The armature of a small solenoid shuttles 6.5 mm between two steel faces. Left bare, it could stick to either by remanent magnetism. A thin piece on each end of the armature must prevent that.

- Armature: 13.8 mm in diameter. One end is flat with a 7 mm spring in its middle; the other carries a cone that is 11.6 mm across at its root.
- The cone enters a recess 12 mm wide at its mouth, in a pole 14 mm across.
- The armature slides in a 14 mm bore.
- Return force when the current stops: 12 N. Starting pull at the other end: only 16 N against 7 N.
- Axial room: 0.2 mm at each end, as any gap costs pull.
- The pieces are bonded on and take light blows. 6,000 are needed yearly.

Only a non-magnetic layer breaks the flux path; steel would stick just as the bare armature does. Brass does it, stands the blows better than a plastic film would, and can be pierced and blanked from foil.

The foil is 0.2 mm thick, which keeps a lasting gap at both faces and just fills the 0.2 mm allowed. The adhesive must be a thin film, as its thickness comes off the 6.5 mm stroke.

One ring fits both ends. Its 11.7 mm bore slips over the cone's root with 0.1 mm to spare and easily clears the spring at the other end. Its outside is 13.6 mm, so it can't scrape in the 14 mm bore even if it is bonded slightly off centre. At the cone end it meets the pole between 12 and 13.6 mm diameter, about 32 mm². A pull of 27 N would press there with less than 1 MPa.

The part in CadQuery (millimetres):

```python
"""Stop shim."""

import cadquery as cq

PLAY = 0.2
STOP_POLE = 14
STOP_CONE = (12, 8)
STOP_SHIM_T = 0.2

outer = STOP_POLE - 2 * PLAY
bore = STOP_CONE[0] - 1.5 * PLAY
length = STOP_SHIM_T

result = cq.Workplane("XY").circle(outer / 2).circle(bore / 2).extrude(length)
```
